Design the carrier for a floor scanner that a technician must be able to take out downward, with the robot standing. One per robot, 50 a year.

Heights are from the floor, other sizes from the scanner's axis.
- Scanner: 0.22 kg, a 66 mm square body with a 58 mm round head that rises 45 mm above it. The body's top has M3 threads on a 54 mm square.
- Deck plate above: underside at 278 mm, with a 60 mm hole for the head and 7 mm holes over the M3 threads. It has four M4 threads, 46 mm to each side, 4 and 44 mm behind the axis.
- Skirt tabs hang under the deck plate from 47 mm to each side, and from 14 mm ahead of the axis forward.
- The head looks out above 299 mm; a plate at 324 mm closes the space above it.

The scanner hangs on a plate of its own, so four M4 screws from below free both together. The M3 screws that hold the scanner to the plate go in on the bench, and their heads vanish into the deck plate's 7 mm holes.

The outline is a T. Round the scanner it is 70 mm square, which passes between the skirt tabs with 12 mm to spare on each side. Behind them it widens to 106 mm for the M4 screws. At 46 mm from the axis their heads stand about 9 mm clear of the scanner's body, so a key reaches them.

Sheet 2 mm thick puts the head's top at 278 - 2 + 45 = 321 mm, 3 mm under the plate above. For 0.22 kg that is ample. The 58.6 mm hole leaves 5.7 mm of metal at the front.

5052 aluminium, laser-cut and tumbled, needs no coating indoors and no bending.

The model, in CadQuery:

```python
"""Lidar plate. The origin lies 204 mm behind the scanner's axis, on the plate's underside, 276 mm over the floor; y runs to the back."""

import cadquery as cq


def grid(wide, high, x=0, y=0):
    """The four corners of a hole pattern."""
    return [(x + i * wide / 2, y + k * high / 2) for k in (-1, 1) for i in (-1, 1)]


CLEAR = {2: 2.4, 3: 3.4, 4: 4.5, 5: 5.5, 6: 6.6, 8: 9}  # clearance holes
LIDAR_Y = -204
LIDAR_D = 58
LIDAR_HOLES = grid(54, 54)
LIDAR_PLATE_T, LIDAR_PLATE_SCREWS = 2, grid(92, 40, 0, LIDAR_Y + 24)  # it is screwed on from below: with fender and front skirt off, the lidar comes down and out


def rounded_plate(wide, high, y):
    """A plate with rounded corners, centred at y."""
    return (
        cq.Workplane("XY", origin=(0, y, 0))
        .rect(wide, high)
        .extrude(LIDAR_PLATE_T)
        .edges("|Z")
        .fillet(6)
    )


(left, front), (right, back) = LIDAR_PLATE_SCREWS[0], LIDAR_PLATE_SCREWS[3]
carrier = (
    rounded_plate(LIDAR_D + 12, LIDAR_D + 12, LIDAR_Y)
    .union(rounded_plate(right - left + 14, back - front + 14, (front + back) / 2))
    .faces(">Z")
    .workplane(origin=(0, LIDAR_Y, 0))
    .hole(LIDAR_D + 0.6)
    .faces(">Z")
    .workplane(origin=(0, LIDAR_Y, 0))
    .pushPoints(LIDAR_HOLES)
    .hole(CLEAR[3])
    .faces(">Z")
    .workplane(origin=(0, 0, 0))
    .pushPoints(LIDAR_PLATE_SCREWS)
    .hole(CLEAR[4])
)

result = carrier
```
